A robot's paint tank, about 100 kg when full, stands in a cabinet and must not shift when the robot stops at 3 m/s². Two webbing straps, 25 mm wide, tie it to an upright member that we need designed. This runs between two welded steel ledges whose facing sides are 608 mm apart. Measured from the lower one, the straps' middles are 172 and 452 mm up. A rubber pad, 30 mm wide, lies between tank and member. From the back of that pad to the cabinet's wall there are 18 mm, and the straps have to be threaded through behind the member. It stays in the cabinet when the tank is taken out for washing.

The straps pull with 100 kg x 3 m/s² = 300 N, or 150 N each. A plain flat bar between the ledges can take that, and it welds straight to them, so I use S235, laser-cut to 30 x 8 x 608 mm.

Treated as simply supported, the bar sees 25 N m at the lower strap. Its section modulus is 30 x 8² / 6 = 320 mm³, which gives about 80 MPa, a third of yield. The welded ends will lower that.

A deeper bar would be stiffer but would narrow the way for the straps. With 8 mm used, 10 mm stay free behind it, enough to pass the webbing by hand. The 30 mm width matches the pad. The straps bend round the bar's two long back edges. Left sharp from the laser, these would chafe the webbing, so both are rounded to 1 mm before painting. It is painted with the cabinet tier.

CAD program (FreeCAD, mm):

```python
"""Tank post, drawn lying on its back: y = 0 is its lower end, on the lower ledge, and y runs up."""

import FreeCAD as App
import Part
from FreeCAD import Vector

FLOOR_Z = 315
SPLIT_Z = 935
LEDGE_T = 6
POST = (30, 8)

post = Part.makeBox(POST[0], SPLIT_Z - FLOOR_Z - 2 * LEDGE_T, POST[1], Vector(-POST[0] / 2, 0, 0))
back_edges = [
    e for e in post.Edges
    if abs(e.CenterOfMass.z) < 0.01 and abs(e.CenterOfMass.x) > POST[0] / 2 - 0.01
]
post = post.makeFillet(1, back_edges)  # the straps bend round the two back edges

result = post
Part.show(result)
```
